After a motor stator is wound, every slot has to be closed toward the rotor, and the two coils that share it kept apart.

- Radii are from the motor axis. The bore is at 25 mm.
- The lined mouth is 2.0 mm wide from radius 25.6 to 26.6 mm. From there its lips round off with a radius of 1 mm, and end at radius 27.6 mm. Behind them the slot widens. The lined slot bottom is at about 41.1 mm.
- The gap between the coils is 1.9 mm from radius 29.3 mm outward. Nearer the mouth the coils' corners are cut off, so that it widens to 3.9 mm at radius 28 mm, where the coils end.
- The slot's liner is 49 mm long. The part goes in from one end.
- In one slot a temperature sensor, 4 mm wide radially and 1.8 mm thick, lies between the coils, centred at radius 35 mm. It reaches 14.8 mm in from the liner's rear end. All the parts should be alike.
- Up to about 145 °C, then impregnated with resin.
- 36,000 a year.

One long profile has to do two jobs, so I mould it in PPS with 40 % glass, which stands the heat and stays stiff in thin sections. The volume easily carries a mould. It lies flat in the tool, parted along its middle plane, so neither half has an undercut.

The stem is 1.9 mm wide and slides in the 2.0 mm mouth. Behind it the head widens to 3.1 mm, so the wedge cannot drop into the bore. From there it tapers to a 0.8 mm fin that runs between the coils to radius 40.9 mm, just short of the lined slot bottom.

The sensor is thicker than the fin, so the fin has a notch 4.5 mm wide and 14.8 mm long at the rear end. Every wedge has it, which keeps one mould and one part on the bench.

The part in CadQuery (millimetres):

```python
"""Slot wedge. Pushed in after winding: its stem shuts the slot's mouth, its head hooks over the liner's lips, and its fin parts the two coils."""

import math
import cadquery as cq

EDGE = 0.3  # broken edge
TEETH = 12
SHEET, SHEETS = 0.5, 90
STACK_L = SHEET * SHEETS
SHOE_R = 27
SLOT_MOUTH = 2.5
LINER_T, LINER_LIP, LINER_PROUD = 0.25, 2, 2  # the lips run round the tooth tips and down the slot's mouth
WEDGE_HEAD_W, WEDGE_HEAD_RADII, WEDGE_FIN_T, WEDGE_END = 3.1, (27.5, 28.2, 29.6), 0.8, 40.9
SADDLE_H = 3.2
SENSOR_R = 35
SENSOR_SIZE = (4, 1.8, 16)
SENSOR_HOLE = 4.5
GLUE = 0.05
HALF_PITCH = 180 / TEETH


def from_tooth(along, across):
    """A point beside a tooth, seen from the middle line of the next slot."""
    a = math.radians(HALF_PITCH)
    return along * math.cos(a) + across * math.sin(a), across * math.cos(a) - along * math.sin(a)


SLOT_TIP = from_tooth(SHOE_R, SHOE_R * math.tan(math.radians(HALF_PITCH)) - SLOT_MOUTH / 2 / math.cos(math.radians(HALF_PITCH)))
LINER_END = (SLOT_TIP[0] - LINER_LIP, -SLOT_MOUTH / 2)
LINER_L = STACK_L + 2 * LINER_PROUD

stem, (neck, head, fin) = SLOT_MOUTH / 2 - LINER_T - GLUE, WEDGE_HEAD_RADII
side = [(LINER_END[0], stem), (neck, stem), (head, WEDGE_HEAD_W / 2), (fin, WEDGE_FIN_T / 2), (WEDGE_END, WEDGE_FIN_T / 2)]
wedge = cq.Workplane("XZ").polyline([(u, -v) for u, v in side] + side[::-1]).close().extrude(-LINER_L)

# a notch, which in one slot takes the temperature sensor
notch = (
    cq.Workplane("XY")
    .box(SENSOR_HOLE, 2 * (SENSOR_SIZE[2] - SADDLE_H + LINER_PROUD), 2 * WEDGE_FIN_T)
    .edges("|Z")
    .fillet(EDGE)
    .translate((SENSOR_R, 0, 0))
)

result = wedge.cut(notch)
```
